A wafer heater hangs in ultra-high vacuum: a molybdenum can, open at the top, with a foil filament, ceramic rings and two foil shields stacked inside. Design the cover that closes the can and hangs it from its stem. Heights are from the can's rim.

- Can: 78 mm outside, with an internal thread M75x1, 7 mm deep.
- Stack: its top lies at −6.4 mm. The ceramics must stay loose, with about 0.5 mm of play.
- Stem: a molybdenum tube on the axis, 9 mm bore, with an external M12x1 thread that begins 3 mm above its end. The end must come to rest at −4.9 mm.
- Heater leads pass down the stem in a bundle 8.8 mm across.
- Room: a disc turns at +6 mm, and its posts sweep round outside a circle of 82 mm.
- The filament reaches about 1,430 °C for minutes (estimate).
- Air inside the can must get out, and the cover must be easy to unscrew.
- Ten a year.

Behind a filament at 1,430 °C, steel would soften and give off gas. Molybdenum stands the heat, and it expands with the can and stem that it is screwed to. One lid per machine is simply turned.

- **Plug:** M75x1, entering the can by 5.9 mm. The stack ends at 6.4 mm, so the ceramics keep 0.5 mm of play and are not squeezed as they heat.
- **Brim:** 78 mm across and 1.5 mm thick. It lands on the can's rim and fixes that depth.
- **Boss:** 24 mm across, rising to 4.1 mm above the rim. It lets 6 mm of the stem's thread engage, where the disc alone would give 3.4 mm. The turning disc is still 1.9 mm away.
- **Ledge:** 1 mm of metal is left under the stem's end as its stop. The 9 mm hole through it matches the stem's bore and passes the leads.
- **Two 3 mm holes, 50 mm apart:** they vent the can, and a pin spanner turns the lid by them.

The part in FreeCAD (millimetres):

```python
"""Heater lid. Its z = 0 is the plug's lower face, 5.9 below the can's rim; HEATER_Z and HEATER_LID_Z are heights over the wafer."""

import FreeCAD as App
import Part
from FreeCAD import Vector

RELIEF, TAP_RUN_OUT = 2, 2.5  # in pitches: the groove behind an outside thread, the core hole under a blind one
FOIL = 0.3
HEATER_Z = 21
HEATER_D = 78
HEATER_H = 24
HEATER_GAP = 5
HEATER_THREAD, HEATER_STEM, HEATER_STEM_BORE, HEATER_PLAY = 75, 12, 9, 0.5  # the ceramics lie free under the lid
HEATER_LID_Z = HEATER_Z + 2 + 3 * HEATER_GAP + 2 * FOIL + HEATER_PLAY


def boss(d, z0, z1, at=(0, 0)):
    """Feature: a cylinder from z0 to z1 at (x, y)."""
    return Part.makeCylinder(d / 2, z1 - z0, Vector(at[0], at[1], z0))


def blind_thread(d, mouth, end, pitch):
    """Feature: tapped hole, whose core runs on under the thread."""
    core = d - pitch
    return boss(d, end, mouth).fuse(boss(core, end - TAP_RUN_OUT * pitch, mouth))


def stud(d, shoulder, tip, pitch):
    """Feature: a threaded end, with a relief at its shoulder and a chamfer at its tip."""
    depth = round(0.7 * pitch, 1)
    root, start = d / 2 - depth, shoulder - RELIEF * pitch
    chamfer = Part.makeCone(root, d / 2, depth, Vector(0, 0, tip))
    return chamfer.multiFuse([boss(d, tip + depth, start), boss(2 * root, start, shoulder)])


LID_T, LID_BRIM, LID_H, LID_VENTS = HEATER_Z + HEATER_H - HEATER_LID_Z, 1.5, 10, [(25, 0), (-25, 0)]


def make_heater_lid():
    part = stud(HEATER_THREAD, LID_T, 0, 1)
    part = part.fuse(boss(HEATER_D, LID_T, LID_T + LID_BRIM))
    part = part.fuse(boss(24, 0, LID_H)).removeSplitter()
    part = part.cut(blind_thread(HEATER_STEM, LID_H, 3.5, pitch=1))
    part = part.cut(boss(HEATER_STEM_BORE, 0, LID_H))
    for vent in LID_VENTS:  # vents, and for a pin spanner
        part = part.cut(boss(3, 0, LID_H, vent))
    return part.removeSplitter()


result = make_heater_lid()
Part.show(result)
```
